When a floor scrubber is tipped back, it rolls on two small wheels; while it scrubs, they hang clear of the floor.

- Wheel hub: nylon, its rim 28 mm wide, 60 mm diameter in the middle and 57 mm at both edges.
- Axle height: 57 mm with a new brush, sinking about 5 mm as the bristles bend. The wheel must then still clear the floor by 5 mm or more.
- Load: 125 N on each wheel, several times that when bumped down a step.
- It crosses door sills and cords, and turns on the spot.
- It must not creep sideways off the rim.
- Wet floors, detergent.
- 3,000 a year.

A large wheel crosses sills best, but the bent bristles leave only 52 mm under the axle, and 5 mm of that must stay free. The limit is a 94 mm diameter. I choose 84 mm, which leaves about 10 mm at work and so some allowance for bristle wear.

Over the rim's crown that gives 12 mm of rubber, enough to soften a bump down a step. Natural rubber is tough and springy for this.

The tyre is compression moulded straight onto the hub, so it takes the rim's exact shape and needs no fitting. Its bore is 3 mm smaller at the edges than in the middle, and to slide off it would have to stretch over the crown.

It covers the full 28 mm of the rim. An 8 mm radius on both outer corners leaves a flat tread 12 mm wide, which scrubs less when the machine turns on the spot.

The model, in CadQuery:

```python
"""Tyre."""

import cadquery as cq

WHEEL_D = 84
TYRE_W = 28
RIM_D = 60

SHOULDER_R = 8

result = (
    cq.Workplane("XZ")
    .moveTo(RIM_D / 2 - 1.5, TYRE_W / 2)
    .lineTo(RIM_D / 2, 0)  # crowned, so the tyre can't slide off
    .lineTo(RIM_D / 2 - 1.5, -TYRE_W / 2)
    .lineTo(WHEEL_D / 2 - SHOULDER_R, -TYRE_W / 2)
    .tangentArcPoint((WHEEL_D / 2, -TYRE_W / 2 + SHOULDER_R), relative=False)
    .lineTo(WHEEL_D / 2, TYRE_W / 2 - SHOULDER_R)
    .tangentArcPoint((WHEEL_D / 2 - SHOULDER_R, TYRE_W / 2), relative=False)
    .close()
    .revolve(360, (0, 0, 0), (0, 1, 0))
)
```
